On the left hip of a walking exoskeleton, a pelvic band 80 mm high and 8 mm thick is clamped against an upright and a threaded hip plate. This part is the outermost ply and spreads the screws' clamping force over the band. Measured from the hip's axis, x forward and h up, the hip plate's twelve M6 threads form three columns 19 mm apart and four rows 21 mm apart, centred on x = -12, h = 110, with the columns leaning 12° forward. Six M6 x 30 button-head screws, heads 10.5 mm across, are used at a time; upright and band take 14 mm of their length. The hip's 122 N m puts up to 0.9 kN sideways on one screw. Below, a drive housing turns about the hip's axis. Its round head has a radius of 49 mm; its tail runs along the thigh, tapers to 35 mm of half width at 272 mm from the axis, and rises to 14° above level in front. Sweat and rain reach the part. 100 are needed a year.

The plate has to offer all twelve positions, so that the clinician can move the band without another part. I mill it from 8 mm 7075-T6 and anodise it against sweat. Its outline is a parallelogram, 62 mm wide and 88 high, that leans 12° with the grid. A rectangle with the same margins round the holes would span 75 mm overall instead of 81, but its idle corners would add a fifth to the area.

Each 6.6 mm hole has a counterbore 12 mm wide and 3 deep, so the heads stand only 0.3 mm proud beside the wearer's arm. Under each head 5 mm of metal remains. With 14 mm of band and upright, a 30 mm screw still reaches 11 mm into the hip plate. Between neighbouring counterbores 7 mm is left, and nearly 6 mm to the slanted edges. The lower edge lies 66 mm above the hip's axis, which clears the housing's round head by 17 mm. With the thigh fully raised, the tail comes within 15 mm of the lower front corner. Corners are rounded to 6 mm.

The model, in OpenSCAD:

```openscad
// Left side plate. From the hip's axis x points forward and y down, so h is -y; z points outward from the band.

$fn = 96;
eps = 0.01;

CLEAR = 6.6;  // M6, ISO 273, medium

SIDE_PLATE = [62, 88, 8];
SIDE_PLATE_AT = [-12, 110];
SIDE_PLATE_LEAN = 12;
CORNER_RADIUS = 6;
GRID_PITCH = [19, 21];  // the band goes back by one or two columns, and with the uprights up by a row: its pad lies 92, 111 or 130 behind the hip's axis
WELL = [12, 3];  // diameter, depth

// A point of the side plate's slanted grid.
function leaning(u, v) = SIDE_PLATE_AT + [u + v * tan(SIDE_PLATE_LEAN), v];

GRID = [for (column = [0:2], row = [0:3])
    leaning(GRID_PITCH[0] * (column - 1), GRID_PITCH[1] * (row - 1.5))];

// A through hole with a well for the screw's head in the outer face.
module grid_hole() {
    translate([0, 0, -eps])
        cylinder(d = CLEAR, h = SIDE_PLATE[2] + 2 * eps);
    translate([0, 0, SIDE_PLATE[2] - WELL[1]])
        cylinder(d = WELL[0], h = WELL[1] + eps);
}

module side_plate_outline() {
    w = SIDE_PLATE[0];
    h = SIDE_PLATE[1];
    offset(r = CORNER_RADIUS)
        offset(delta = -CORNER_RADIUS)
            polygon([for (c = [[-1, 1], [-1, -1], [1, -1], [1, 1]])
                leaning(c[0] * w / 2, c[1] * h / 2)]);
}

module right_side_plate() {
    difference() {
        linear_extrude(SIDE_PLATE[2])
            side_plate_outline();
        for (p = GRID)
            translate(p)
                grid_hole();
    }
}

mirror([0, 1, 0])
    right_side_plate();
```
